- Feeds shielding gas into a small copper tube beside a laser weld, and holds that tube where the welder has aimed it.
- Tube: 8 mm outside, 58 long; about 46 mm must stay free. Its tip is some 24 mm from the weld.
- Opposite the tube, in line with it: the M5 stud of a jointed arm, 6 mm long.
- From the side: a push-in hose fitting with an M5 thread 4 mm long and a body 10 mm across.
- Gas: argon at 2 bar. It must leave only by the tube.
- Spatter and heat; frequent handling when the tube is aimed again.
- Keep it slim, as it dips between clamps.
- 120 a year.

Everything here is a hole, so I start from 14 mm square bar in 6061-T6, 46 mm long, and only drill it. The flat side gives the fitting's 10 mm body a face to seal on. Aluminium also carries off heat from the tube.

The tube is pressed 12 mm deep into a bore of 7.92 mm, which holds and seals it without solder. A sharp mouth would shave the soft copper, which is 0.08 mm larger, and so spoil the seal, so the bore has a lead-in chamfer of 0.5 mm. The other 11.5 mm grip the tube. A 5 mm passage goes on from there to 32 mm. The side port meets it at 28 mm, well above the tube's end, so the gas turns freely into it.

From the other end comes the thread for the arm's stud, 8 mm deep. At full diameter its drill stops 3.6 mm short of the passage. The points of the two drills take 2.8 mm of that, and the 0.8 mm left is still solid, so no gas escapes past the stud. The part stays bare aluminium.

The model, in CadQuery:

```python
"""Nozzle holder."""

import cadquery as cq

PITCH = {3: 0.5, 4: 0.7, 5: 0.8, 6: 1, 8: 1.25, 10: 1.5, 12: 1.75, 16: 2, 20: 2.5, 24: 3}
LEAD = 0.5  # lead-in chamfer, so that the bore's mouth doesn't shave the tube
TIGHT = 0.04  # of a pressed tube
GAS_D = 8
GAS_SEAT = 12
GAS_HOLDER = (14, 46)
GAS_PORT_UP = 28


def tapped(body, face, m, depth):
    """Blind threads; the tap drill goes three pitches further."""
    core = round(m - PITCH[m], 1)
    return (
        body.faces(face).workplane(origin=(0, 0, 0)).hole(m, depth)
        .faces(face).workplane(origin=(0, 0, 0)).hole(core, depth + 3 * PITCH[m])
    )


wide, long = GAS_HOLDER
holder = (
    cq.Workplane("XY")
    .box(wide, wide, long, centered=(True, True, False))
    .faces("<Z").workplane(origin=(0, 0, 0)).hole(GAS_D - 2 * TIGHT, GAS_SEAT)
    .faces("<Z").edges("%CIRCLE").chamfer(LEAD)
    .faces("<Z").workplane(origin=(0, 0, 0)).hole(5, GAS_PORT_UP + 4)
    .faces(">X").workplane(origin=(0, 0, GAS_PORT_UP)).hole(5, wide / 2)
)
holder = tapped(holder, ">Z", 5, 8)

result = holder
```
